Reaction pin for a shaft-mounted gearmotor on a sheet-metal shear.

- The gearmotor hangs on the crank. An arm with an elastic bush catches this pin, 280 from the crank's axis and parallel to it.
- Datum: the inboard face of the frame's bearing plate. The plate is 30 thick and is bored to suit the pin.
- Bush: steel sleeve, bore 40, length 70, from 7.5 to 77.5 in front of the datum. It goes on endwise together with the gearmotor, which weighs over 120 kg and is hard to aim.
- Load: two gearmotors share 4.7 kNm at pull-out, so each pin takes 2350 / 0.28 = 8.4 kN across its axis, at the bush's middle. Ordinary cuts, about 300 a shift, bring less.
- 120 a year.

A cantilever pin, turned from S355 bar and welded into the bearing plate.

- **Diameter 40:** the bush sets it. The load acts 42.5 from the plate, so bending at the face is 8400 x 42.5 / (π x 40³ / 32) = 57 N/mm² at pull-out, and less in each ordinary cut.
- **Length 110:** 30 in the plate and 80 in front of it, which is 2.5 past the end of the bush.
- **Two diameters:** the first 35 are a full 40 and fill the plate's hole. The rest is 39.9, so the bush slides on without being driven while the gearmotor hangs from a hoist. The step lies 2.5 short of the bush.
- **Tip:** it tapers over the last 2 mm to 36, to find the bore when the gearmotor isn't quite in line.

The part in CadQuery (millimetres):

```python
"""Torque pin, along z with its tip up. z = 0 is its end in the plate, flush with the outboard face; the brief's datum is z = 30."""

import cadquery as cq

TORQUE_PIN_D = 40

r, play, shank, length, lead = TORQUE_PIN_D / 2, 0.05, 35, 110, 2

result = (
    cq.Workplane("XZ")
    .polyline([(0, 0), (r, 0), (r, shank), (r - play, shank), (r - play, length - lead), (r - lead, length), (0, length)])
    .close()
    .revolve(360, (0, 0), (0, 1))
)
```
